A small motor in a sealed plastic housing loses about 11 W. Pool water at 28 C flows along the outside of the housing, and the heat has to get to that wall.

- Datum: the housing's axis, and a ledge in the housing at height 0.
- The motor's can is 35.8 mm across, its axis is 28.8 mm from the housing's, and it is straight from 5 to 48 mm above the ledge. It has two open windows, 12.5 mm wide and from 30 to 42 mm above the ledge: one faces the nearest wall, the other the housing's axis. A plate closes the space at 48 mm.
- The housing's inner wall has a radius of 53.3 mm at the ledge and widens by 1 degree upward. It is 3 mm of ABS.
- The part is fixed to the motor first. Then the housing slides over both along the axis and must not jam.
- Dry air inside, with the motor's vibration.
- 50,000 a year.

Can and wall are both nearly straight along one axis, so a constant section does the whole job. I extrude it in 6063 and saw it to 46 mm.

The section has a clip round 250 degrees of the can, a short stem 4 mm thick, and a shoe that follows 116 degrees of the wall. Clip and shoe are 2 mm thick. The clip leaves 0.15 mm for heat-conducting glue, which costs under 1 K if it conducts 1 W/m K. One of the can's windows lies under the clip, so thin tape must shut it first, or glue gets into the motor.

The shoe clears the wall by 0.6 mm at the bottom. The wall's draft opens that gap to 1.4 mm at the top, and this is the price of a straight section. Over the shoe's 49 cm2, an air gap and the ABS would together resist with about 11 K/W, and the shoe alone would run the motor some 120 K above the pool. So soft heat-conducting paste fills the gap, about 5 cm3 of it. If it conducts 1 W/m K, paste and ABS resist with about 4 K/W, or some 45 K, and the way along the aluminium adds a few K. How much heat leaves through the air and the mount is not known, so the can's temperature has to be measured.

The paste is spread on the shoe a little thicker than the gap, and the wall's draft squeezes it as the housing slides home. It must not run when warm, its oil must not crack ABS, and it must be free of silicone, whose vapour fouls the motor's brushes.

The 0.6 mm keeps the housing from jamming. An extruded section of this size may be 0.3 mm out and the moulded wall 0.2 mm, which is 0.5 mm together; a gap of 0.2 mm would fall 0.3 mm short. Half a degree of turn on the round can would take another 0.2 mm at one end of the shoe, and that is more than the gap has left. So a jig holds the shoe true to the housing's axis while the glue sets. The stem's sides are under 1.9 mm long, too short for a 1 mm fillet at each end, so the fillets are 0.8 mm.

CAD program (OpenSCAD, mm):

```openscad
// Heat sink. z = 0 is its lower face, 0.2 mm above the ledge; SINK_Z and POD_Z0 count from a level 30.8 mm below the ledge.

$fn = 180;

DRAFT = 1.0;
WALL = 3.0;  // of the housing
POD_Z0 = 16;
POD_R = 56;
MODULE = 0.8;
PINION_TEETH = 12;
GEAR_TEETH = 60;
MOTOR_X = MODULE * (PINION_TEETH + GEAR_TEETH) / 2;
// a clip on the motor leads its heat to a shoe at the housing's wall; paste fills the play
SINK_Z = 31;
SINK_L = 46;
SINK_T = 2;
SINK_PLAY = 0.6;
// half angles, and the layer of heat-conducting glue between the clip and the can
SINK_CLIP = 125;
SINK_SHOE = 58;
SINK_BOND = 0.15;
MOTOR_D = 35.8;

function polar(r, degrees) = r * [cos(degrees), sin(degrees)];

// Of the housing's outer face.
function pod_radius(z) = POD_R + (z - POD_Z0) * tan(DRAFT);

// An arc of width t with round ends, from -half to half.
module slot_arc(r, half, t) {
    n = ceil($fn * half / 180);
    m = 32;  // facets of a round end
    polygon(concat(
        [for (i = [0 : n]) polar(r + t / 2, half * (2 * i / n - 1))],
        [for (i = [1 : m - 1]) polar(r, half) + polar(t / 2, half + 180 * i / m)],
        [for (i = [0 : n]) polar(r - t / 2, half * (1 - 2 * i / n))],
        [for (i = [1 : m - 1]) polar(r, -half) + polar(t / 2, 180 - half + 180 * i / m)]
    ));
}

// A clip round the motor's can, a stem, and a shoe that follows the housing's wall.
module sink_section() {
    clip = (MOTOR_D + SINK_T) / 2 + SINK_BOND;
    shoe = pod_radius(SINK_Z) - WALL - SINK_PLAY - SINK_T / 2;
    fillet = 0.8;  // the short stem has no room for 1 mm

    offset(r = -fillet) offset(delta = fillet) {
        translate([MOTOR_X, 0]) slot_arc(clip, SINK_CLIP, SINK_T);
        slot_arc(shoe, SINK_SHOE, SINK_T);
        translate([(MOTOR_X + clip + shoe) / 2, 0])
            square([shoe - clip - MOTOR_X, 2 * SINK_T], center = true);
    }
}

linear_extrude(SINK_L) sink_section();
```
